Each iron tooth of a linear motor carries a coil that is wound on the bench and then pushed onto the tooth. We need the piece it is wound on.

- Tooth: 6.4 × 30 mm in section, 22.3 mm high, neighbours at 14 mm pitch. The 30 mm is a stack of sheets and varies by a few tenths.
- Winding: 128 turns, 0.63 mm over the enamel, in even layers.
- Both wire ends leave at the tooth's root, on either narrow side.
- Each finished coil is wrapped in paper 0.18 mm thick. Coils and teeth are then cast in resin, 40 mm wide overall.
- Insulates 310 V DC between wire and iron, at up to 130 °C.
- Must not feed a flame.
- Quantity: 7,200 a year.

Copper needs the room, so the walls must be thin, and 7,200 a year pays for a mould. PBT with 30 % glass, grade V0, suits the heat and the flame requirement and fills walls of 0.8 mm.

The piece is a tube with two flanges, 22 mm high. Each mould half forms one flange and half the bore; two slides form the space for the wire. The bore therefore narrows by 0.5° from both ends to its middle, where it measures 6.55 × 30.5 mm. That leaves 0.15 mm across the tooth and 0.5 mm along the stack.

The tube is 8.35 × 32.3 mm outside and the flanges 13.5 × 37.6 mm. Between them are 20.4 mm for 32 turns (20.2 mm), and 2.57 mm of depth for four layers (2.52 mm). With its paper the coil is 13.86 mm wide, inside the 14 mm pitch.

The root flange has a 4 mm notch at each narrow side for the wire ends. A 0.3 mm fillet strengthens the flange roots.

The part in CadQuery (millimetres):

```python
"""Coil former. Stands on the flange that lies at the tooth's root, where the wire's ends leave."""

from math import radians, tan
import cadquery as cq

TOOTH_W = 6.4
SHEET_T = 0.5
SHEETS = 60
STACK = SHEET_T * SHEETS
FORMER_H, FORMER_T, FORMER_DRAFT, FORMER_R, FORMER_ROOT_R = 22, 0.8, 0.5, 1, 0.3
FORMER_L, FORMER_W, FORMER_NOTCH = 8.35, 32.3, 4  # the tube's outside, and the ways for the wire's ends
TOOTH_PLAY, STACK_PLAY = 0.15, 0.5  # in the former's bore
COIL_L, COIL_W, COIL_R = 13.5, 37.6, 3.6  # four layers of 32 turns, 0.63 over the enamel, take 2.52 x 20.2 of the 2.57 x 20.4 between the flanges
SIDES = (-1, 1)


def former_bore():
    """Drafted from both ends to its middle."""
    sections = []
    for z in (0, FORMER_H / 2, FORMER_H):
        grow = abs(z - FORMER_H / 2) * tan(radians(FORMER_DRAFT))
        section = (
            cq.Sketch()
            .rect(TOOTH_W + TOOTH_PLAY + 2 * grow, STACK + STACK_PLAY + 2 * grow)
            .vertices()
            .fillet(FORMER_R - FORMER_T)
            .reset()
        )
        sections.append(section.moved(cq.Location(cq.Vector(0, 0, z))))
    return cq.Workplane("XY").placeSketch(*sections).loft(ruled=True)


flanges = (
    cq.Workplane("XY")
    .pushPoints([(0, 0, 0), (0, 0, FORMER_H - FORMER_T)])
    .box(COIL_L, COIL_W, FORMER_T, centered=(True, True, False))
    .edges("|Z")
    .fillet(COIL_R)
)
tube = (
    cq.Workplane("XY")
    .box(FORMER_L, FORMER_W, FORMER_H, centered=(True, True, False))
    .edges("|Z")
    .fillet(FORMER_R)
)
notches = (
    cq.Workplane("XY")
    .pushPoints([(0, side * COIL_W / 2) for side in SIDES])
    .box(FORMER_NOTCH, COIL_W - FORMER_W - 3 * FORMER_ROOT_R, FORMER_T, centered=(True, True, False))
    .edges("|Z")
    .fillet(FORMER_R)
)

result = (
    flanges.union(tube)
    .edges("not |Z")
    .edges(
        cq.selectors.BoxSelector(
            (-FORMER_L / 2 - FORMER_ROOT_R, -FORMER_W / 2 - FORMER_ROOT_R, FORMER_T / 2),
            (FORMER_L / 2 + FORMER_ROOT_R, FORMER_W / 2 + FORMER_ROOT_R, FORMER_H - FORMER_T / 2),
            boundingbox=True,
        )
    )
    .fillet(FORMER_ROOT_R)
    .cut(notches)
    .cut(former_bore())
)
```
